Two of these hold the lid of a rice machine, so 3,000 are needed a year. Each is the fixed half of a hinge.

Datum: the hinge's axis, level; distances in mm.
- Mounting face: upright, 12 ahead of the axis. Two M4 screws on the centre line, 26 and 42 below it.
- A rim projects from that face by 1.5, from 10 below the axis upward.
- Pin: 6 diameter, kept by clips whose inner faces are 45.4 apart.
- Moving half: 36 wide, with a 1.6 washer on each side.
- At 105° its toes come to rest against this piece, 12 below the axis and 9.5 ahead of it.
- A push on the open lid, together with the lid's weight, puts 14.4 N m on each hinge in that position.
- Steam and wet cloths; people touch it.

Pin, moving half and stop can all be served by one channel: a web on the wall and two ears for the pin. I laser-cut it from 2.5 mm stainless 304, fold it twice and tumble the edges, since hands reach it.

The sheet's thickness puts the web's face 9.5 mm ahead of the axis, where the toes land, so the stop costs nothing. The web ends 10.5 mm below the axis to clear the rim. That leaves only 1.5 mm of it above the toes, and the wall doesn't back it there, since the load lifts the web's top off the wall. The toes press with 14.4 N m / 12 mm = 1,200 N, which the folds must pass to the ears, 2 mm beside them. I load a first bracket to 14.4 N m and look for a lasting bend there before the rest are cut.

It is 45 mm wide outside and 40 inside, which leaves 0.4 mm beside each washer. At 14.4 N m the bracket pries about its lower edge, 8 and 24 mm below the screws, and the upper screw takes about 540 N, light for M4. The pin's holes are 6.2 mm.

The part in CadQuery (millimetres):

```python
"""Hinge bracket."""

import cadquery as cq

CLEAR = {3: 3.4, 4: 4.5, 5: 5.5, 6: 6.6}
REAR_Y = 272
HINGE_Y = 284
HINGE_Z = 1142
HINGE_W = 45
HINGE_T = 2.5
HINGE_PIN = 6

BRACKET_SCREWS = [(0, z - HINGE_Z) for z in (1100, 1116)]


def hinge_half(width, zs, ear_y, ear_z):
    """A web with two ears about the hinge's axis."""
    web = REAR_Y - HINGE_Y
    height = zs[1] - zs[0]
    half = (
        cq.Workplane("XY", origin=(0, web, zs[0]))
        .box(width, 6, height, centered=(True, False, False))
        .edges("|Z and <Y")
        .fillet(2 * HINGE_T)
    )
    inside = (
        cq.Workplane("XY", origin=(0, web + HINGE_T, zs[0]))
        .box(width - 2 * HINGE_T, 6, height, centered=(True, False, False))
        .edges("|Z and <Y")
        .fillet(HINGE_T)
    )
    ear = (
        cq.Workplane("XY", origin=(-width / 2, ear_y[0], ear_z[0]))
        .box(HINGE_T, ear_y[1] - ear_y[0], ear_z[1] - ear_z[0], centered=False)
        .edges("|X and >Z")
        .fillet(7)
        .edges("|X and >Y and <Z")
        .fillet(4)
        .faces(">X")
        .workplane(origin=(0, 0, 0))
        .hole(HINGE_PIN + 0.2)
    )
    return half.cut(inside).union(ear).union(ear.translate((width - HINGE_T, 0, 0)))


bracket = (
    hinge_half(HINGE_W, (-50, -10.5), (-7, 8), (-50, 8))
    .copyWorkplane(cq.Workplane("XZ", origin=(0, REAR_Y - HINGE_Y, 0)))
    .pushPoints(BRACKET_SCREWS)
    .hole(CLEAR[4])
)

result = bracket
```
